We need a plain bearing where a brush drive passes the side wall of a pool robot. An acetal gear journal, 12 mm across, turns in it at 122 rpm, in pool water with sand and without grease.

Take the wall's outer seat as zero, inward positive. The wall has a 16 mm bore, its seat is 21 mm across, and its inner face is at 7.7 mm. The journal reaches from the gear to 8 mm. The gear's face turns 1.3 mm outside the seat. The brush's end flange stands at 12.5 mm and may drift outward; the bearing must stop it.

Radial load is about 190 N at short drive peaks. It goes in from outside by hand and must stay without tools or glue. 60,000 a year.

An acetal journal shouldn't run on acetal, since like plastics wear each other. HDPE is the softer partner, doesn't swell in water and can be injection moulded with a snap ring.

The sleeve is 16.1 mm outside for the 16 mm bore, a light press. Its own bore is 12.24 mm as moulded; the press closes it by nearly 0.1 mm, which leaves about 0.15 mm for water and fine grit. At 190 N on about 7 mm of full journal, less some 9 mm² for the sleeve's slits, the pressure is 190/(12 × 7 − 9) = 2.5 MPa, and only at peaks.

A flange 20 mm across and 1 mm thick seats on the wall and leaves 0.3 mm to the gear. A ring 0.35 mm high snaps out behind the wall's inner face at 7.7 mm. The sleeve runs on to 12.2 mm, so that its end takes the brush's thrust after 0.3 mm of play.

Six slits 1 mm wide, from the inner end to 2 mm from the seat, let the sleeve go in by hand. The ring is 16.8 mm across, and if it were closed it would have to shrink by 5% in the 16 mm bore; at about 20 MPa in some 6 × 1.9 mm of sleeve that takes 2π × 230 = 1,400 N all round, and about half of it, 700 N, as push on the ring's 16° ramp. The fingers between the slits bend in at a push of about 60 N, or 120 N all round. On the ring's steeper outer flank, at 36°, the same fingers hold against about 100 N of outward thrust; the brush weighs some 4 N.

The mould parts at the flange, and two jaws form the sleeve and its ring. Fins on the core form the slits, which widen to 1.2 mm at the inner end so that the core draws out.

The part in OpenSCAD (millimetres):

```openscad
// Brush bush.
// Reaches through the side wall, where its ring snaps out, and takes the brush's end thrust.
// z = 0 is the wall's outer seat and z points outward, so the brief's depths are negative here.

$fn = 96;

WALL = 3;
DRAFT = 1;
FINE_DRAFT = 0.6;
GAP = 0.3;

function lean(length, angle = FINE_DRAFT) = length * tan(angle);

function polar(centre, radius, angle) = centre + radius * [cos(angle), sin(angle)];

FRONT_AXLE = [76, 76];
AXLE_D = 12;
BUSH_D = 16;
BUSH_LENGTH = 8;
BUSH_FLANGE = 20;
BUSH_RIM = 1;
PRESS = 0.1;
RUNNING = 0.24;
BEAD = 0.35;
BEAD_LENGTH = 2.4;
// number, width, distance from the seat; the fingers between them bend in, so that the ring passes the wall by hand
BUSH_SLITS = 6;
BUSH_SLIT = 1;
BUSH_SLIT_ROOT = 2;
MODULE = 1.5;
BRUSH_OUT_Z = 19;
RING_Z = 80;
BRUSH_ANGLE = 220.4;
BRUSH_AXIS = polar(FRONT_AXLE, MODULE * (RING_Z - BRUSH_OUT_Z) / 2, BRUSH_ANGLE);
BRUSH_LENGTH = 138;
BRUSH_GAP = 9;
BRUSH_X = [BRUSH_GAP / 2, BRUSH_GAP / 2 + BRUSH_LENGTH];
CORE_FLANGE = 2;
HULL_X = 152;
CHEEK_X = 158;
TUNNEL_AXIS = [43.1, 44.2];
TUNNEL_R = 52.5;
ROOF_Z = TUNNEL_AXIS[1] + TUNNEL_R + WALL / 2;

// Half the width between the hull's walls, which are thickest where the mould parts.
function hull_inside(z) = HULL_X - WALL - 0.1 + lean(z - ROOF_Z, DRAFT / 2 + 0.05);

function cheek_inside(z) = hull_inside(ROOF_Z + abs(z - ROOF_Z));

// The corners of a bush's snap ring, from its tip up to the seat: radius and z.
function bead(r, depth) = [
    for (p = [[0, 1], [BEAD, 0.5], [BEAD, 0.2], [0, 0]])
        [r + p[0], -depth - p[1] * BEAD_LENGTH]
];

module bush(length, bead_depth) {
    r = (BUSH_D + PRESS) / 2;
    bore = (AXLE_D + RUNNING) / 2;
    rotate_extrude()
        polygon(concat(
            [[bore + 0.2, -length], [r - 0.4, -length]],
            bead(r, bead_depth),
            [
                [r, 0],
                [BUSH_FLANGE / 2, 0],
                [BUSH_FLANGE / 2, BUSH_RIM],
                [bore + 0.4, BUSH_RIM],
                [bore, BUSH_RIM - 0.4],
                [bore + lean(BUSH_LENGTH, 0.5), 1 - BUSH_LENGTH]
            ]
        ));
}

// Runs right across, and so cuts two.
module slit(root, end) {
    half = BUSH_SLIT / 2;
    wide = half + lean(root - end);
    rotate([90, 0, 0])
        linear_extrude(height = 2 * BUSH_D, center = true)
            polygon([[-half, root], [half, root], [wide, end], [-wide, end]]);
}

module brush_bush() {
    seat = CHEEK_X - BUSH_RIM;
    length = seat - BRUSH_X[1] - CORE_FLANGE - GAP;
    difference() {
        bush(length, seat - cheek_inside(BRUSH_AXIS[1] + BUSH_D / 2));
        for (k = [0 : BUSH_SLITS / 2 - 1])
            rotate([0, 0, 360 * k / BUSH_SLITS])
                slit(-BUSH_SLIT_ROOT, -length - 1);
    }
}

brush_bush();
```
